Battery packs from different suppliers must sit without rattling in the same pair of rigid holders on a small robot car. This part takes up the difference at one end.
- The holder's pocket is a U, 44 wide inside, with cheeks 13.6 long and 10 high. It is open above, and below it is the flat floor.
- The end walls of the two pockets are 126 apart.
- Packs measure 37 × 119 to 40 × 122.
- The pack is pressed in from above by hand and changed now and then. The part must stay behind when it comes out.
- Two per car, 60 cars a year.

The gap to fill runs from 3.5 mm beside the smallest pack to 2 mm beside the largest, both at the sides and at the end. Foam 4 mm thick is squeezed by an eighth in the first case and by half in the second, so every pack is held and none has to be forced in.

One U-shaped piece lines the end and both cheeks, so there are no loose strips to place. It is laser-cut from a 10 mm sheet of soft self-adhesive foam, as high as the holder. The sheet's sticky face becomes the underside and holds the pad to the floor when the pack is pulled out. At 43.6 wide it drops into the pocket with 0.2 to spare on each side. Corners are rounded to 1 mm.

CAD program (build123d, mm):

```python
"""End pad. Lines a cradle's end and cheeks."""

from build123d import *

BATTERY = (38, 120, 25)
CRADLE_WALL = 2.4
CRADLE_H = 10
CRADLE_CHEEK = 16
CRADLE_GAP, END_PAD_WALL, END_PAD_PLAY = 3, 4, 0.2  # foam lines the cradles; packs from 37 x 119 to 40 x 122 squeeze it by up to a half

width, reach = BATTERY[0] + 2 * (CRADLE_GAP - END_PAD_PLAY), CRADLE_CHEEK - CRADLE_WALL
with BuildPart() as pad:
    with BuildSketch() as plan:
        with Locations((0, CRADLE_GAP)):
            Rectangle(width, reach, align=(Align.CENTER, Align.MAX))
        with Locations((0, CRADLE_GAP - END_PAD_WALL)):
            Rectangle(width - 2 * END_PAD_WALL, reach, align=(Align.CENTER, Align.MAX), mode=Mode.SUBTRACT)
        fillet(plan.vertices(), 1)
    extrude(amount=CRADLE_H)

result = pad.part
```
